This is the axle on which the grip of a winch crank turns, and it also keeps the grip from coming off. It is fixed for good in a 9.2 mm hole through a crank arm 5 mm thick. The grip is 93 mm long; its bore measures 12.3 mm beside the arm and widens outwards up to a floor at 88 mm, where a recess 18.3 mm wide and 5 mm deep begins. A hand pushes sideways with up to 200 N at about mid-length, nothing may stick out to scratch the palm, and 50,000 are needed a year for outdoor use.

The grip touches its axle at two places, so the pin has two bearings: a 12 mm shank beside the arm and an 18 mm head in the outer recess. The length under the head is 88.8 mm, which leaves the grip 0.8 mm of end play. The head is 4 mm high and stays below the grip's end wherever the grip floats.

At the arm a 9 mm tenon passes through the hole and is spun into a head 13 mm across and 2 mm high. The shank's shoulder takes the squeeze, so riveting cannot jam the grip.

A 200 N push 47 mm out makes 9.4 N m. That is 55 MPa in the shank, and 131 MPa in the tenon if the shoulder gave no help.

Soft C10C wire suits both the cold heading and the riveting. The pin is zinc plated before it is fitted.

CAD program (FreeCAD, mm):

```python
"""Grip pin. Its tenon is spin-riveted behind the arm."""

import FreeCAD as App
import Part
from FreeCAD import Vector

ARM_T = 5
GRIP_L = 93
GRIP_RECESS = 5
GRIP_FLOAT = 0.4
PIN_D = 12
PIN_HEAD_D = 18
PIN_HEAD_H = 4
PIN_ROUND = 0.8
PIN_L = GRIP_L - GRIP_RECESS + 2 * GRIP_FLOAT
TENON_D = 9
TENON_HEAD_D = 13
TENON_HEAD_H = 2

back = -ARM_T - TENON_HEAD_H
tenon_head = Part.makeCylinder(TENON_HEAD_D / 2, TENON_HEAD_H, Vector(0, 0, back))
tenon = Part.makeCylinder(TENON_D / 2, ARM_T, Vector(0, 0, -ARM_T))
shank = Part.makeCylinder(PIN_D / 2, PIN_L)
head = Part.makeCylinder(PIN_HEAD_D / 2, PIN_HEAD_H, Vector(0, 0, PIN_L))

bottom_edge = min(tenon_head.Edges, key=lambda e: e.CenterOfMass.z)
tenon_head = tenon_head.makeFillet(1.5, [bottom_edge])
top_edge = max(head.Edges, key=lambda e: e.CenterOfMass.z)
head = head.makeFillet(PIN_ROUND, [top_edge])

pin = shank.multiFuse([tenon_head, tenon, head]).removeSplitter()

result = pin
Part.show(result)
```
